Each upright of our welding positioner is a welded box: two side plates, 69.1 apart inside, closed by straps round the edge. This note is about the strap at the front.

Take the tilt axis as the datum for depth and the floor for height. The side plates' front edge starts on the leg at height 92, 25 behind the axis. It leans forward in a straight line to 60 ahead at height 765, then rises vertically to 910. The strap's outer face should follow that edge. A round bearing seat, 98 across, runs through the box on the axis at height 825, and the strap must not touch it. The top strap butts against its inner face.

The bearing loads the upright with up to 44 kN in work, and about 60 kN if the machine is driven against its hard stop. The strap has to keep the two sides acting as one box. Indoors, painted with the frame, 120 a year.

One strip can follow the whole edge, since the edge has a single change of direction: 85 over 673, or 7.2°. I laser-cut it from 7.94 mm S235 and give it one shallow bend with a 12 mm inner radius. That avoids a weld across the front of the upright, close below the bearing.

The strip is 69.1 wide, so it drops between the side plates and its edges are welded to both. The leaning part is 678 long and the nose 145.

The bearing seat limits the thickness. Its surface is 49 ahead of the axis and the strap's outer face 60, so there are 11 mm to share. This plate leaves 3 mm clear.

The foot is cut square to the strip. On the leg its inner edge therefore stands 1 mm high. A weld along the front doesn't reach that gap, 8 mm further in. It can stay open: it lies inside the box, and the side plates are welded to the leg as well.

The model, in build123d:

```python
"""Front strap, lying with its nose flat: +X is up on the machine and +Z is to the rear.

The origin is in the middle of the width, where the outer face's two straight lines meet: 60 ahead of the tilt axis and 765 above the floor.
"""

from build123d import *

T8 = 7.94
T16 = 15.88
TUBE_H = 76.2
BASE_TOP = T16 + TUBE_H
UPRIGHT_W, UPRIGHT_TOP = 85, 910
FOOT_Y, NOSE_Y, NOSE_Z = 25, -60, 765
STRAP_W, STRAP_R = UPRIGHT_W - 2 * T8, 12


def bent_section(plane, corners, thickness, radius):
    """The section of a folded sheet that lies to the left of the line through the corners."""
    points = [Vector(p) for p in corners]
    normals = [(b - a).normalized().rotate(Axis.Z, 90) for a, b in zip(points, points[1:])]
    other = [p + (m + n) * thickness / (1 + m.dot(n)) for p, m, n in zip(points, [normals[0], *normals], [*normals, normals[-1]])]
    turns_left = [m.cross(n).Z > 0 for m, n in zip(normals, normals[1:])]
    with BuildSketch(plane) as section:
        with BuildLine():
            FilletPolyline(*points, radius=[radius + thickness * left for left in turns_left])
            FilletPolyline(*other, radius=[radius + thickness * (not left) for left in turns_left])
            Line(points[0], other[0])
            Line(points[-1], other[-1])
        make_face()
    return section.sketch


section = bent_section(Plane.XZ, [(BASE_TOP - NOSE_Z, FOOT_Y - NOSE_Y), (0, 0), (UPRIGHT_TOP - NOSE_Z, 0)], T8, STRAP_R)
with BuildPart() as strap:
    extrude(section, amount=STRAP_W / 2, both=True)

result = strap.part
```
